- The slim outer length of a drone's arm, which carries one rotor.
- Datum: the rotor's axis; distances run along the arm.
- Inboard it sits in a bush of 12.2 mm bore, from 110 to 88 mm. An upright 3 mm pin crosses it at 102 mm.
- Two split clamps bored 12 mm, each 7 mm long, grip it 27 mm either side of the axis. An upright 2 mm pin crosses it in the inboard clamp.
- Load: 30 N upward at the axis.
- Slipstream passes round it, so it should stay slim.
- A push-in plug closes the outer end.
- Outdoors; six per aircraft, 180 a year.

Bush and clamps set the outside at 12 mm, which is a stock tube size. A length of drawn 6061-T6 tube needs only sawing, two holes and anodising.

The wall is 1 mm. At the bush's mouth the moment is 30 x 88 = 2.64 N m, or 30 MPa. The 3 mm hole is the weakest section. If it took the full 3.06 N m by itself, the stress would be about 53 MPa, still far below yield.

The tube is 142 mm long. It starts at the inner end of the bush and runs 32 mm past the rotor's axis, 1.5 mm beyond the outer clamp, which leaves an edge for the plug to close on. Both pin holes are drilled in one jig, because their spacing and alignment set the rotor's radius and keep its axis upright.

The model, in build123d:

```python
"""Stem. x counts outward along the arm from the aircraft's centre; the rotor's axis, the brief's datum, crosses it at x = MOTOR_X."""

from build123d import *

MOTOR_X = 440
SPAR_TO = 350
KEY_X = 338
KEY_PIN = (3, 24)
TIP_PIN = (2, 16)
BUSH_L = 20
STEM_D, STEM_WALL, STEM_TO = 12, 1, 472
STEM_FROM = SPAR_TO - BUSH_L
TIP_STEP = 27


def tube(d, wall, start, end):
    with BuildPart() as length:
        with BuildSketch(Plane.YZ.offset(start)):
            Circle(d / 2)
            Circle(d / 2 - wall, mode=Mode.SUBTRACT)
        extrude(amount=end - start)
    return length.part


plain = tube(STEM_D, STEM_WALL, STEM_FROM, STEM_TO)
with BuildPart() as stem:
    add(plain)
    for x, (d, _) in ((KEY_X, KEY_PIN), (MOTOR_X - TIP_STEP, TIP_PIN)):
        with Locations((x, 0, 0)):
            Cylinder(d / 2, 2 * STEM_D, mode=Mode.SUBTRACT)

result = stem.part
```
